Five camera and sensor cables go up into a robot's head through a 30 mm hole in an aluminium plate. One is 3.5 mm thick, the other four are 4 mm. Their plugs are already fitted and must pass the hole.

I need a part that keeps the cables off the metal edge and holds each in its place: on a circle of 9 mm radius about the hole's centre, 72° apart, with the thin one at the front. It goes on from above. Four screw heads stand round the hole, and their inner edges are 21.2 mm from its centre. The plate is flat and clean there.

The robot drives slowly, so the cables only tremble. The air is humid and up to 40 °C. The head is opened for service now and then, and the cables must come out again. We build 20 robots a year.

Since the plugs are larger than their cables, a closed hole for each cable won't do. I use a rubber membrane with slits: a plug pushes the flaps aside, and the rubber then closes round the cable.

It is a disc of self-adhesive EPDM, 2 mm thick and 41 mm across. Round the 30 mm hole this leaves a 5.5 mm ring to stick on, and 0.7 mm to the screw heads.

Five slits, 0.4 mm wide, run from a 2 mm hole in the middle out to a radius of 14 mm, so the flaps open over nearly the whole hole. On each slit, 9 mm from the centre, lies a cable hole 0.4 mm smaller than its cable: 3.1 mm for the thin one and 3.6 mm for the others. That is enough to grip without a tie. All of it is one flat laser cut.

CAD program (build123d, mm):

```python
"""Neck grommet."""

import math
from build123d import *

CABLE_HOLE, GROMMET_D, GROMMET_T, GROMMET_GRIP, SLIT = 30, 41, 2, 0.4, 0.4


def around(r, angles):
    """Points at radius r; angle 0 is the robot's front."""
    return [(r * math.sin(math.radians(a)), -r * math.cos(math.radians(a))) for a in angles]


NECK_CABLES = dict(zip(("air", "left eye", "left ear", "right ear", "right eye"), zip((3.5, 4, 4, 4, 4), around(9, range(0, 360, 72)))))
CUT = Mode.SUBTRACT
cables = NECK_CABLES

with BuildPart() as membrane:
    with BuildSketch():
        Circle(GROMMET_D / 2)
        Circle(1, mode=CUT)
        for d, (x, y) in cables.values():
            Rectangle(CABLE_HOLE / 2 - 1, SLIT, math.degrees(math.atan2(y, x)), (Align.MIN, Align.CENTER), mode=CUT)
            with Locations((x, y)):
                Circle((d - GROMMET_GRIP) / 2, mode=CUT)
    extrude(amount=GROMMET_T)

result = membrane.part
```
